- Half of a hollow drum that shows one of four printed faces through a window in a toy's head. Two per toy, 300,000 a year.
- Datum: the drum's axis and its middle plane.
- The window shows 48 mm across and 34 high. Each face has a quarter of the drum, and no joint may cross one.
- Free room round the drum: radius 31.7 mm at the middle plane, falling in an arc to 22.9 at 26 mm to each side. Under the drum a wire guard and the seat of a spring leaf reach up to 0.2 mm into it.
- At each end a driving piece bears at 26.65 mm. Its 5.85 mm square spigot reaches in to 18.65 mm, with a flat toward the window whenever a face stands there. A 2.5 mm axle runs through both spigots and the whole drum.
- A child may hold the drum while 0.34 N m is put on it through one spigot.
- In a fall the drum lands on ribs behind it.

Two halves with two faces each put both joints between faces. The same piece serves twice: one long edge has a tongue and the other a rebate, so a second copy turned half round closes the drum. One mould is enough.

It is moulded in white ABS. The drum is 62 mm across and 52 wide at its rims, 53.3 at the sockets, and 0.7 mm clear of the window. Its round wall is 2.7 mm, since that takes the falls; the ends are 2.2 mm.

The square sockets lie with their corners in the joint, so each half has a plain V that leaves the mould without a slide. Each spigot is held at two places, in the end wall and in a 1.4 mm web further in, so it can't rock under the twist.

Ridges on the tongue and the end walls melt in ultrasonic welding.

The part in CadQuery (millimetres):

```python
"""Drum half."""

from math import cos, radians, sin, sqrt, tan
import cadquery as cq

WALL = 2.2  # shells
HEAD_WALL = 2.7  # the drum's round wall, which takes the falls
RIB = 1.4
DRAFT = 0.6  # ribs, degrees
CONE = 2  # slope of ring faces that lie along a mould's pull, degrees
TONGUE = (1.15, 2.1, 1.5)  # lip joint: from, to (under the skin), height
REBATE = (1.05, 2.9, 1.7)
WELD_RIDGE = (0.6, 0.35)  # energy director of an ultrasonic weld, which melts into the other half: width, height
DRUM = (31, 42, 26)  # radius, radius of its outline, half width
DRUM_SQUARE = 6  # sockets for the spigots, across flats
SPIGOT = 8
SLOPE = tan(radians(CONE))


def polar(r, angle):
    return r * cos(radians(angle)), r * sin(radians(angle))


def rib(x, w, h, length=36):
    """A rib that ends at y = 0, and widens along Y toward the wall."""
    more = length * tan(radians(DRAFT))
    return (
        cq.Workplane("XZ", origin=(x, length, 0))
        .rect(w + 2 * more, h + 2 * more)
        .extrude(length, taper=DRAFT)
    )


def energy_director(path, y=0, high=WELD_RIDGE[1]):
    """The ridge that starts an ultrasonic weld, along points (x, z) at y and rising along -Y."""
    points, half = [cq.Vector(x, y, z) for x, z in path], WELD_RIDGE[0] / 2
    up = cq.Vector(0, -1, 0)
    ways = [(b - a).normalized() for a, b in zip(points, points[1:])]
    sections = []
    for p, before, after in zip(points, ways[:1] + ways, ways + ways[-1:]):
        way = before + after
        section = (
            cq.Workplane(cq.Plane(p, up.cross(way), way))
            .polyline([
                (-half, -0.1),
                (half, -0.1),
                (half, high - WELD_RIDGE[1]),
                (0, high),
                (-half, high - WELD_RIDGE[1]),
            ])
            .close()
        )
        sections.append(section.val())
    return cq.Workplane(obj=cq.Solid.makeLoft(sections, True))


def barrel_r(size, x, inset=0):
    r, arc, _ = size
    return r - arc + sqrt((arc - inset) ** 2 - x**2)


def barrel(plane, arc, size, inset=0):
    """The drum's profile, one arc between two cheeks, revolved about X from the low side of the plane."""
    x = size[2] - inset
    edge = barrel_r(size, x, inset)
    tip = x + (edge - 2) * SLOPE
    return (
        cq.Workplane(plane)
        .moveTo(-x, -edge)
        .threePointArc((0, inset - size[0]), (x, -edge))
        .lineTo(tip, -2)
        .lineTo(tip, 0)
        .lineTo(-tip, 0)
        .lineTo(-tip, -2)
        .close()
        .revolve(arc, (0, 0, 0), (1, 0, 0))
    )


def barrel_lip(size, lip, a0, a1, y, length):
    """A lip along the round wall, from y down along -Y."""
    r0, r1, middle = size[1] - lip[1], size[1] - lip[0], (a0 + a1) / 2
    return (
        cq.Workplane("XZ", origin=(0, y, size[0] - size[1]))
        .moveTo(*polar(r0, a0))
        .threePointArc(polar(r0, middle), polar(r0, a1))
        .lineTo(*polar(r1, a1))
        .threePointArc(polar(r1, middle), polar(r1, a0))
        .close()
        .extrude(length)
    )


def drum_socket(s):
    length = SPIGOT + 2
    return (
        cq.Workplane("XY")
        .box(length, DRUM_SQUARE, DRUM_SQUARE)
        .edges("|X")
        .fillet(0.3)
        .rotate((0, 0, 0), (1, 0, 0), 45)
        .translate((s * (DRUM[2] - SPIGOT - 1 + length / 2), 0, 0))
    )


def make_drum_half():  # two faces; the seam lies between faces
    end = DRUM[2]
    more = HEAD_WALL - WALL
    room = (DRUM[0] - more, DRUM[1] - more, DRUM[2])
    half = barrel("XZ", 180, DRUM).cut(barrel("XY", 360, room, WALL))

    within = barrel("XY", 360, DRUM, WALL / 2)
    for s in (1, -1):
        web = rib(s * (end - 6 - RIB / 2), RIB, 9 + DRUM_SQUARE)
        half = half.union(web.intersect(within))

    half = half.union(barrel_lip(DRUM, TONGUE, 58, 122, 0.5, TONGUE[2] + 0.5))
    half = half.cut(barrel_lip(DRUM, REBATE, 57.5, 122.5, REBATE[2], REBATE[2] + 0.5).mirror("XY"))

    for s in (1, -1):
        half = half.cut(drum_socket(s))

    crest = [polar(DRUM[1] - sum(TONGUE[:2]) / 2, a) for a in range(60, 121, 5)]
    half = half.union(
        energy_director(
            [(x, z + DRUM[0] - DRUM[1]) for x, z in crest],
            -TONGUE[2],
            REBATE[2] - TONGUE[2] + WELD_RIDGE[1],
        )
    )
    for s in (1, -1):
        half = half.union(energy_director([(s * (end - WALL / 2 + (20 - z) * SLOPE), z) for z in (5, 20)]))
    return half


result = make_drum_half()
```
